- Lies inside the outer box of an exoskeleton's rear cross member. It gives thread to the M8 width screw and backs the parts bolted outside.
- Datum: the width screw's axis; y from the middle of the pelvis.
- Box inside: walls 20.4 mm behind the axis and 15 ahead, 15.2 above and below.
- The screw has a 1.25 mm pitch; its tip stands at y = 89 at the widest setting and 139 at the narrowest. The sliding inner tube then reaches y = 59.
- Through the top wall: M6 screws at y = 69 and 121, 3.5 mm ahead, about 6 kN each at peak.
- Through the rear wall: M4 screws for an electrical box at y = 80 and 102, 8 mm up; a 5.5 mm hole at y = 83, 9.2 mm down.
- The hip's torque, 118 N m at peak, tends to fold the box out of square.
- Five a year.

One milled piece of 6061 can do all these jobs. A bar 70 mm long, 30 wide and 10.7 thick lies under the top wall from y = 60, clear of the inner tube by 1 mm. The M6 screws thread into it, so they clamp the thin wall against solid metal. At 6 kN on roughly 150 mm² of thread the shear is about 40 MPa.

A cross wall 14 mm thick hangs from the bar and nearly fills the box's height. An M5 screw through the rear wall draws it tight there, which keeps the section square under the hip's torque.

That wall also holds the M8 thread, from y = 76 to 90. At the widest setting the screw still fills about 12 mm of it. The bar's underside clears the screw by 0.5 mm.

The electrical box's two M4 threads are 10 mm deep in the rear face. A 14 x 24 mm window passes through the bar beside the cross wall.

The model, in CadQuery:

```python
"""Width nut."""

import cadquery as cq

PITCH = {3: 0.5, 4: 0.7, 5: 0.8, 6: 1, 8: 1.25}
HOOP_END = 60
SLEEVE_L = 70
MOUNT_PITCH = 52
INNER_BEAM = 30
OUTER_BEAM = 35
OUTER_BEAM_DEPTH = 40
OUTER_BEAM_WALL = 2.3
OUTER_FRONT = INNER_BEAM / 2 + OUTER_BEAM_WALL  # the inner member lies hard against the outer one's front wall
OUTER_REAR = OUTER_FRONT - OUTER_BEAM_DEPTH
MOUNT_X = 3.5
SLEEVE_Y = HOOP_END + SLEEVE_L / 2
LEFT_BAR_W = 30
BAR_UNDERSIDE = 4.5
WINDOW_R = 5
BAR_WALL = 14
BAR_ROOM = 1
BAR_SCREW_UP = 5
BAR_THREAD_L = 11
LEFT_WINDOW = (102, 14, 24)
WIDTH_NUT_AT, BOX_THREAD_L = 76, 10
WIDTH_NUT_THREAD = (WIDTH_NUT_AT, WIDTH_NUT_AT + BAR_WALL)
BOX_Y, BOX_RISE = 85, 23.5
BOX_SCREWS = [(5, -15.5), (-17, -15.5)]

LEFT_MOUNTS = [SLEEVE_Y + side * MOUNT_PITCH / 2 for side in (-1, 1)]
BOX_HOLES = [(BOX_Y - x, BOX_RISE + y) for x, y in BOX_SCREWS]
LEFT_BAR_SCREW = (sum(WIDTH_NUT_THREAD) / 2, OUTER_BEAM_WALL + BAR_ROOM + BAR_SCREW_UP - OUTER_BEAM / 2)
LEFT_BAR = (OUTER_REAR + OUTER_BEAM_WALL + LEFT_BAR_W / 2, SLEEVE_Y, OUTER_BEAM / 2 - OUTER_BEAM_WALL)

x, y, top = LEFT_BAR
rear = x - LEFT_BAR_W / 2


def rear_holes(places, d, depth):
    """Round tools that run forward from the bar's rear face."""
    return cq.Workplane("YZ", origin=(rear, 0, 0)).pushPoints(places).circle(d / 2).extrude(depth)


# Lies under the rear member's top wall, so that the M6 screws clamp that wall against solid metal; its cross wall takes the hip's torque into the whole section
bar = cq.Workplane("XY", origin=(x, y, BAR_UNDERSIDE)).box(
    LEFT_BAR_W, SLEEVE_L, top - BAR_UNDERSIDE, centered=(True, True, False)
)
wall = cq.Workplane("XY", origin=(x, sum(WIDTH_NUT_THREAD) / 2, BAR_ROOM - top)).box(
    LEFT_BAR_W, BAR_WALL, 2 * top - BAR_ROOM, centered=(True, True, False)
)
bar = bar.union(wall)

window_y, window_w, window_l = LEFT_WINDOW
window = (
    cq.Workplane("XY", origin=(0, window_y, 0))
    .rect(window_w, window_l)
    .extrude(OUTER_BEAM, both=True)
    .edges("|Z")
    .fillet(WINDOW_R)
)
mounts = (
    cq.Workplane("XY")
    .pushPoints([(MOUNT_X, mount_y) for mount_y in LEFT_MOUNTS])
    .circle(6 / 2)
    .extrude(OUTER_BEAM, both=True)
)
width_nut = cq.Workplane("XZ", origin=(0, WIDTH_NUT_THREAD[1], 0)).circle(8 / 2).extrude(BAR_WALL)

result = (
    bar.cut(window)
    .cut(mounts)
    .cut(rear_holes([LEFT_BAR_SCREW], 5, BAR_THREAD_L))
    .cut(rear_holes([LEFT_BAR_SCREW], 5 - PITCH[5], LEFT_BAR_W))
    .cut(width_nut)
    .cut(rear_holes(BOX_HOLES, 4, BOX_THREAD_L))
    .cut(rear_holes(BOX_HOLES, 4 - PITCH[4], LEFT_BAR_W))
)
```
